This housing sits between the oil chamber and the motor of a submersible dredge pump. Datum z = 0 is the oil chamber's top face, z upward.

- Oil chamber: 240 mm bore, 324 mm flange, six M10 threads on a 302 mm circle.
- Motor casing: 242 mm bore, lower face at z = 16, same bolt circle.
- Lower bearing: 50 × 110 × 27 mm, top at z = -15. A plate with three M6 screws on a 172 mm circle holds it down.
- Stator winding: 212 mm outside, reaching down to z = 3.
- Upper shaft seal: its seat needs a pocket 63 mm wide and 10 mm deep, opening downward at z = -65. The shaft is 45 mm.

Rotor and stator are 0.5 mm apart. Thrust is downward, at most 2 bar on a 250 mm impeller, or 9.8 kN. Water outside, oil below, a dry motor above. Twenty a year.

Everything here must share one axis, or the rotor will touch the stator. I cast it in grey iron in sand, which suits 20 a year, then turn spigots, bearing seat and seal pocket true to each other.

Spigots of 239.9 and 241.9 mm centre the two neighbours with 0.1 mm of play. Each carries an O-ring against the water outside. The flange between them is 16 mm thick, with six 11 mm holes.

A web 21 mm thick carries a 150 mm hub, which leaves 20 mm of iron round the bearing. The thrust lands on a shoulder under the outer ring: 9.8 kN on 1,960 mm² is 5 MPa. Below it, a 52 mm hole clears the shaft. Above the web, a cup 218 mm wide gives the winding 3 mm all round.

The model, in FreeCAD:

```python
"""Bearing housing, z upward; the oil chamber's top face, the brief's z = 0, lies at z = 570 here."""

import math
import FreeCAD as App
import Part
from FreeCAD import Vector

PITCH = {3: 0.5, 4: 0.7, 5: 0.8, 6: 1, 8: 1.25, 10: 1.5, 12: 1.75, 16: 2}  # ISO 261 coarse
CLEAR = {3: 3.4, 4: 4.5, 5: 5.5, 6: 6.6, 8: 9, 10: 11, 12: 13.5, 16: 17.5}  # ISO 273 medium
PLAY = 0.1  # off a spigot's diameter
PUMP_SCREWS = 6
OIL_TOP = 570
OIL_BORE = 240
MOTOR_FLANGE_D = 324
MOTOR_PCD = 302
SEAL_SEAT = 63
SEAL_SEAT_H = 10
SHAFT_WAY = 52
HOUSING_LOW, HOUSING_WEB, HOUSING_FLOOR, HOUSING_HUB_D, HOUSING_CUP = 505, 534, 555, 150, 218
LOWER_BEARING = (50, 110, 27)
RETAINER_THREAD = 12
RETAINER_BORE = 98
RETAINER_PCD = 172
CASING_LOW = 586
CASING_MOUTH = 242
SPIGOT_H = 14
CORD_GROOVE_W = 4
CORD_GROOVE_DEPTH = 2.35


def polar(radius, degrees):
    return radius * math.cos(math.radians(degrees)), radius * math.sin(math.radians(degrees))


def circle_of(pcd, count, start=0):
    return [polar(pcd / 2, start + 360 * k / count) for k in range(count)]


def half_section(points):
    """A turned piece's section through (diameter, z) or (diameter, z, chamfer)."""
    corners = [Vector(p[0] / 2, 0, p[1]) for p in points]
    outline = []
    for i, p in enumerate(points):
        corner = corners[i]
        if len(p) == 3:
            for neighbour in (corners[i - 1], corners[(i + 1) % len(corners)]):
                outline.append(corner + (neighbour - corner).normalize() * p[2])
        else:
            outline.append(corner)
    return Part.Face(Part.makePolygon(outline + outline[:1]))


def holes(points, d, top, depth):
    """Cutters for upright holes, to a depth under the height top."""
    return [Part.makeCylinder(d / 2, depth, Vector(x, y, top), Vector(0, 0, -1)) for x, y in points]


def tapped(points, size, top, depth):
    """Blind tapped holes, drilled three pitches deeper than their thread."""
    return holes(points, size, top, depth) + holes(points, size - PITCH[size], top, depth + 3 * PITCH[size])


def cord_groove(d, z):
    """The corners of an O-ring's groove about height z in a spigot of diameter d, going up."""
    root, half = d - 2 * CORD_GROOVE_DEPTH, CORD_GROOVE_W / 2
    return [(d, z - half), (root, z - half), (root, z + half), (d, z + half)]


lower, upper, (_, seat_d, width) = OIL_BORE - PLAY, CASING_MOUTH - PLAY, LOWER_BEARING
seat, rim, seal = HOUSING_FLOOR - width, CASING_LOW + SPIGOT_H, HOUSING_LOW + SEAL_SEAT_H
section = half_section([(SEAL_SEAT, HOUSING_LOW, 1), (HOUSING_HUB_D, HOUSING_LOW, 2), (HOUSING_HUB_D, HOUSING_WEB, 2), (lower, HOUSING_WEB, 1.5),
                        *cord_groove(lower, OIL_TOP - SPIGOT_H / 2), (lower, OIL_TOP), (MOTOR_FLANGE_D, OIL_TOP, 1),
                        (MOTOR_FLANGE_D, CASING_LOW, 1), (upper, CASING_LOW), *cord_groove(upper, CASING_LOW + SPIGOT_H / 2), (upper, rim, 1.5),
                        (HOUSING_CUP, rim), (HOUSING_CUP, HOUSING_FLOOR, 2), (seat_d, HOUSING_FLOOR, 1), (seat_d, seat),
                        (RETAINER_BORE, seat), (RETAINER_BORE, seat - 5), (SHAFT_WAY, seat - 5), (SHAFT_WAY, seal), (SEAL_SEAT, seal)])
housing = section.revolve(Vector(0, 0, 0), Vector(0, 0, 1), 360)
housing = housing.cut(holes(circle_of(MOTOR_PCD, PUMP_SCREWS, 30), CLEAR[10], CASING_LOW, CASING_LOW - HOUSING_LOW))
housing = housing.cut(tapped(circle_of(RETAINER_PCD, 3), 6, HOUSING_FLOOR, RETAINER_THREAD))

result = housing
Part.show(result)
```
